Six rods carry this piece, and it carries the tool: 0.5 kg in all, about 6 N when accelerating upward. Make 150 a year.

Zero is the centre, in the plane of the ball joints. Three joint lines lie 35 mm out, 120° apart, each square to its radius. On each, the balls sit 27.5 mm either side of the middle, and the rods rise from them, tilting up to 35° sideways. M3 × 25 screws hold the balls against steel spacers. A spacer's foot, 6.5 mm across and 1 mm thick, seats 18.3 mm from the middle. Its 4.53 mm spigot ends at 14.4 mm, against the screw's nut.

Tools fit a 30 mm opening with three notches, 50° wide, reaching 36 mm across. Their lugs drop through, turn, and grip 4.6 mm of thickness. Each sprung lug has a rib 1.1 mm high at 17.2 mm radius, which should click home. Heavy tools add three M3 screws from below on a 63 mm circle. A tool's lead needs a cable tie.

Light weight counts here, since the arms lift the platform on every move. I print it in ASA, tool face down, so that face comes out flat.

The plate is 4.6 mm thick, as the tools need, and its flanks curve inward between the joints. Three bosses, 38.6 mm wide, hold the ball joints 11.6 mm above the tool face. Their spigot holes are reamed to 4.5 mm for a press fit, and the nuts drop into slots from above, so the screws clamp only steel.

The 30 mm opening has three notches of 50°. From each notch a track 1.2 mm deep runs round under the plate. A crest leaves only 0.6 mm of depth, so the 1.1 mm rib must spring by 0.5 mm to pass. It then drops into a seat against the track's end.

The heavy tools' threaded inserts sit under the bosses, where the plastic is deep enough. A tunnel behind one boss takes the cable tie.

The part in build123d (millimetres):

```python
"""Platform."""

import functools
import math
from build123d import *

LEG_ANGLES = (0, 120, 240)
PLATFORM_R = 35
M3_CLEAR = 3.4
NUT_H = 2.4
NUT_SLOT_W, NUT_SLOT_T = 5.8, 2.7
M3_INSERT_D, M3_INSERT_L = 4, 4
TIE_R, TIE_T, TIE_W = 2.5, 1.5, 3.2  # tunnels for cable ties 2.5 wide
TUBE_H = 18
BOSS_W = 38.6
SPACER_FOOT_D, SPACER_FOOT_T = 6.5, 1  # sunk in the plastic
SPIGOT_BORE = 4.5
PLATE_BOTTOM, PLATE_T = -11.6, 4.6
BOSS_R, BOSS_END_R, BOSS_FOOT_R, BOSS_BEND_Z, BOSS_BEND_R = 6.3, 2.5, 2, -3, 8
FLANK_R, FLANK_FILLET = 29, 20
OPENING_D, NOTCH_D, NOTCH_FROM, NOTCH_TO = 30, 36, -32, 18  # a tool's lugs pass the notches and turn under the plate
TRACK_R, TRACK_W, TRACK_DEPTH, TRACK_CREST, TRACK_RAMP_L = 17.2, 2, 1.2, 0.6, 4
TRACK_CREST_AT, TRACK_END = 44, 60
TOOL_CIRCLE = 63  # three M3 threads under the bosses lock a heavy tool
PLATFORM_NUT_X, PLATFORM_TIE_Z = 12, -2.4
UP = (Align.CENTER, Align.CENTER, Align.MIN)
DOWN = (Align.CENTER, Align.CENTER, Align.MAX)


def turned(x, y, angle):
    """A point of the plan, turned about the centre line."""
    c, s = math.cos(math.radians(angle)), math.sin(math.radians(angle))
    return x * c - y * s, x * s + y * c


def across(x):
    """The plane square to the x axis at x; its own x points along y."""
    return Plane.YZ.offset(x)


def facing(y):
    """The plane that faces toward -y at y; its own y points along z."""
    return Plane.XZ.offset(-y)


def span(x0, x1, y0, y1):
    """A rectangle between these limits."""
    return outline([(x0, y0), (x1, y0), (x1, y1), (x0, y1)])


def outline(points):
    """A face bounded by straight lines through the points."""
    face = Face(Wire.make_polygon(points))
    return face if face.normal_at().Z > 0 else Face(Wire.make_polygon(points[::-1]))


def tie_tunnel(place):
    """The section of a tunnel round the place's z, which lies in a face and along the cable."""
    return place * Plane.XZ.location * span(TIE_R, TIE_R + TIE_T, -TIE_W / 2, TIE_W / 2)


def nut_slot(length):
    """The section of a slot for an M3 nut; it is open toward +y, and its end seats the nut on the origin."""
    corner = NUT_SLOT_W / math.sqrt(3)
    return outline([(0, -corner), (NUT_SLOT_W / 2, -corner / 2), (NUT_SLOT_W / 2, length), (-NUT_SLOT_W / 2, length), (-NUT_SLOT_W / 2, -corner / 2)])


def spigot_length(nut_x):
    """From a spacer's foot to its nut; the spigot's end stands just inside the nut's slot."""
    return BOSS_W / 2 - SPACER_FOOT_T - nut_x - NUT_H


@functools.cache
def joint_bores(nut_x):
    """What two ball joints take out of a boss: screw holes, seats for the spacers' feet and spigots, and nut slots from above."""
    seat_x = BOSS_W / 2 - SPACER_FOOT_T
    with BuildPart(mode=Mode.PRIVATE) as bores:
        extrude(across(nut_x + NUT_H / 2) * nut_slot(TUBE_H), NUT_SLOT_T / 2, both=True)
        with Locations(across(seat_x)):
            Cylinder(M3_CLEAR / 2, seat_x - 6, align=DOWN)
            Cylinder(SPIGOT_BORE / 2, spigot_length(nut_x), align=DOWN)
            Cone(SPIGOT_BORE / 2, SPIGOT_BORE / 2 + 0.3, 0.3, align=DOWN)
            Cylinder(SPACER_FOOT_D / 2 + 0.15, 2 * SPACER_FOOT_T, align=UP)
        mirror(about=Plane.YZ)
    return bores.part


@functools.cache
def platform_boss():
    bores = joint_bores(PLATFORM_NUT_X)
    with BuildPart(mode=Mode.PRIVATE) as boss:
        with BuildSketch(Plane.YZ) as section:
            add(outline([(BOSS_R, 0), (-BOSS_R, 0), (-BOSS_R, BOSS_BEND_Z), (0, PLATE_BOTTOM), (BOSS_R, PLATE_BOTTOM)]))
            fillet(section.vertices().group_by(Axis.Y)[1], BOSS_BEND_R)
            Circle(BOSS_R)
        extrude(amount=BOSS_W / 2, both=True)
        rims = boss.edges().filter_by(lambda e: abs(e.center().X) > BOSS_W / 2 - 0.01 and e.bounding_box().max.Z > -0.01)
        fillet(rims, BOSS_END_R)
        with BuildSketch(Plane.YZ * Pos(BOSS_R, PLATE_BOTTOM + PLATE_T)):
            add(span(0, BOSS_FOOT_R, 0, BOSS_FOOT_R))
            with Locations((BOSS_FOOT_R, BOSS_FOOT_R)):
                Circle(BOSS_FOOT_R, mode=Mode.SUBTRACT)
        extrude(amount=BOSS_W / 2 - BOSS_END_R, both=True)
        add(bores, mode=Mode.SUBTRACT)
    return boss.part


@functools.cache
def bayonet_track():
    """What one track takes out of the plate's underside, z = 0."""
    with BuildPart(mode=Mode.PRIVATE) as track:
        revolve(Rot(0, 0, NOTCH_TO - 90) * Plane.XZ.location * span(TRACK_R - TRACK_W / 2, TRACK_R + TRACK_W / 2, 0, TRACK_DEPTH), Axis.Z, TRACK_END - NOTCH_TO)
        with BuildSketch(Rot(0, 0, TRACK_CREST_AT) * facing(-TRACK_R).location):
            add(outline([(-TRACK_RAMP_L - 1, TRACK_DEPTH), (-1, TRACK_DEPTH - TRACK_CREST), (0, TRACK_DEPTH - TRACK_CREST), (TRACK_CREST, TRACK_DEPTH)]))
        extrude(amount=2 * TRACK_W, both=True, mode=Mode.SUBTRACT)
    return track.part


TOOL_HOLES = [turned(0, -TOOL_CIRCLE / 2, a) for a in LEG_ANGLES]

boss, track = platform_boss(), bayonet_track()
with BuildPart() as platform:
    with BuildSketch(Plane.XY.offset(PLATE_BOTTOM)) as plan:
        add(outline([p for a in LEG_ANGLES for p in (turned(-BOSS_W / 2, -PLATFORM_R, a), turned(BOSS_W / 2, -PLATFORM_R, a), turned(0, -FLANK_R, a + 60))]))
        fillet(plan.vertices().filter_by(lambda v: math.hypot(v.X, v.Y) < PLATFORM_R), FLANK_FILLET)
    extrude(amount=PLATE_T)
    with BuildSketch(Plane.XY.offset(PLATE_BOTTOM)):
        for a in LEG_ANGLES:
            add(outline([(0, 0), turned(0, -NOTCH_D, a + NOTCH_FROM), turned(0, -NOTCH_D, a + NOTCH_TO)]))
        Circle(NOTCH_D / 2, mode=Mode.INTERSECT)
        Circle(OPENING_D / 2)
    extrude(amount=PLATE_T, mode=Mode.SUBTRACT)
    with Locations(*[Rot(0, 0, a) * Pos(0, -PLATFORM_R) for a in LEG_ANGLES]):
        add(boss)
    with Locations(*[Pos(0, 0, PLATE_BOTTOM) * Rot(0, 0, a) for a in LEG_ANGLES]):
        add(track, mode=Mode.SUBTRACT)
    with Locations(*[(x, y, PLATE_BOTTOM) for x, y in TOOL_HOLES]):
        Cylinder(M3_INSERT_D / 2, M3_INSERT_L + 1, align=UP, mode=Mode.SUBTRACT)
    behind = Pos(0, BOSS_R - PLATFORM_R, PLATFORM_TIE_Z)
    revolve(tie_tunnel(behind), Axis(behind), mode=Mode.SUBTRACT)

result = platform.part
```
